Air at up to 10 bar, 15 at proof, pushes on this rear half of a piston in a 25 mm bore. From the plane where the front half's boss (17.2 across, 1.9 long) bears on it, the rod's 6.97 spigot reaches 2.6 mm in with a 7 × 1 O-ring round it, a guide ring must be held back 1.7 mm ahead, and a snap-on rubber stop, 17.4 inside its 0.7 lip and 18.6 above, lies on a face 4.2 behind and stands 2.4 high. The part also carries a 25 × 19 × 3.25 piston cup and is pulled up by an M4 countersunk screw with an 8.96 head; 5,000 a year.

Everything here is concentric, so I turn it from 6061-T6 and cut the seal groove, boss seat, O-ring gland and spigot socket in one chucking.

The body is 24.2 across and 5.9 long. The cup sits in a groove 19 across and 3.5 wide, between lands of 1.2. The socket ends 2.8 behind the clamping plane, 0.2 beyond the spigot, so the screw always clamps the halves first. An 8.6 gland squeezes the O-ring by about a fifth and stops air that leaks past the screw. The screw head sinks into a 9.1 countersink, below the stop's face. The stop snaps over an 18.4 bead.

The weak place is the 0.8 mm wall between seal groove and boss seat. At 15 bar the cup pushes the front land with 311 N. Ignoring the land's own stiffness, that bends the wall to about 100 MPa, under half of yield.

The model, in OpenSCAD:

```openscad
// Piston rear. z runs from the face next to the guide ring to the cushion's bead.

$fn = 96;

BORE = 25;
STROKE = 5;
TRAVEL = STROKE + 0.1;
LENGTH = 37.5;
LEAD_IN = 0.3;
EDGE = 0.2;
END_PLAY = 0.2;
RING_T = 1.2;
SPIGOT_SIZE = 7;
SPIGOT_LENGTH = 3.8;
M4_CLEAR = 4.5;
FRONT_WALL_Y = 8;
SPRING_FITTED = 15;
SHOULDER_Y = FRONT_WALL_Y + SPRING_FITTED;
CIRCLIP_MARGIN = 1.5;  // length of housing behind the circlip that holds the cylinder's rear cover
COVER_T = 4;
ORING_SQUEEZE = 0.2;
CIRCLIP_Y = LENGTH - CIRCLIP_MARGIN - RING_T;
COVER_Y = CIRCLIP_Y - COVER_T;
CUSHION_H = 2.4;
NECK_D = 17.4;
NECK_W = 0.8;
BEAD_D = 18.4;
HUB_H = 1.3;
PISTON_D = BORE - 0.8;
PISTON_FLANGE_T = 1.2;
POCKET_FLOOR = 1.2;
BOSS_D = 17.2;
BOSS_PLAY = 0.2;  // only the boss's end bears on the rear half
MAGNET_W = 3;
GUIDE_W = 2.5;
STACK_PLAY = 0.3;  // the screw never bears on the brittle magnet
FRONT_CUSHION_Y = FRONT_WALL_Y + TRAVEL + CUSHION_H;
MAGNET_Y = FRONT_CUSHION_Y + PISTON_FLANGE_T;
PISTON_REAR_Y = MAGNET_Y + MAGNET_W + GUIDE_W + STACK_PLAY;
SPLIT_Y = SHOULDER_Y + POCKET_FLOOR;
BOSS_SEAT = SPLIT_Y - PISTON_REAR_Y;
REAR_CUSHION_Y = COVER_Y - CUSHION_H;
PISTON_REAR_BODY = REAR_CUSHION_Y - PISTON_REAR_Y;
PISTON_REAR_LENGTH = PISTON_REAR_BODY + HUB_H;
BOSS_SEAT_D = BOSS_D + BOSS_PLAY;
SEAL_GROOVE_D = 19;  // for a 25 x 19 x 3.25 piston cup
SEAL_GROOVE_W = 3.5;
SEAL_LAND = (PISTON_REAR_BODY - SEAL_GROOVE_W) / 2;
SPIGOT_CORD = 1;
GLAND_D = SPIGOT_SIZE + 2 * SPIGOT_CORD * (1 - ORING_SQUEEZE);
GLAND_DEPTH = 1.4;
SOCKET_DEPTH = BOSS_SEAT + SPIGOT_LENGTH - POCKET_FLOOR + END_PLAY;  // the screw clamps the halves before the spigot bottoms
SCREW_CSINK_D = 9.1;

// Half section of a round piece, from [diameter, place along the axis] points.
module section(points) {
    polygon([for (p = points) [p[0] / 2, p[1]]]);
}

rotate_extrude()
    section([
        // Body with the seal's groove
        [PISTON_D - 2 * LEAD_IN, 0],
        [PISTON_D, LEAD_IN],
        [PISTON_D, SEAL_LAND],
        [SEAL_GROOVE_D, SEAL_LAND],
        [SEAL_GROOVE_D, SEAL_LAND + SEAL_GROOVE_W],
        [PISTON_D, SEAL_LAND + SEAL_GROOVE_W],
        [PISTON_D, PISTON_REAR_BODY - LEAD_IN],
        [PISTON_D - 2 * LEAD_IN, PISTON_REAR_BODY],
        // Neck and bead for the cushion
        [NECK_D, PISTON_REAR_BODY],
        [NECK_D, PISTON_REAR_BODY + NECK_W],
        [BEAD_D, PISTON_REAR_BODY + NECK_W],
        [BEAD_D, PISTON_REAR_LENGTH - LEAD_IN],
        [BEAD_D - 2 * LEAD_IN, PISTON_REAR_LENGTH],
        // Countersunk screw hole
        [SCREW_CSINK_D, PISTON_REAR_LENGTH],
        [M4_CLEAR, PISTON_REAR_LENGTH - (SCREW_CSINK_D - M4_CLEAR) / 2],
        [M4_CLEAR, SOCKET_DEPTH],
        // Socket for the rod's spigot, gland of the O-ring, and seat for the front half's boss
        [SPIGOT_SIZE, SOCKET_DEPTH],
        [SPIGOT_SIZE, BOSS_SEAT + GLAND_DEPTH],
        [GLAND_D, BOSS_SEAT + GLAND_DEPTH],
        [GLAND_D, BOSS_SEAT + EDGE],
        [GLAND_D + 2 * EDGE, BOSS_SEAT],
        [BOSS_SEAT_D, BOSS_SEAT],
        [BOSS_SEAT_D, EDGE],
        [BOSS_SEAT_D + 2 * EDGE, 0]
    ]);
```
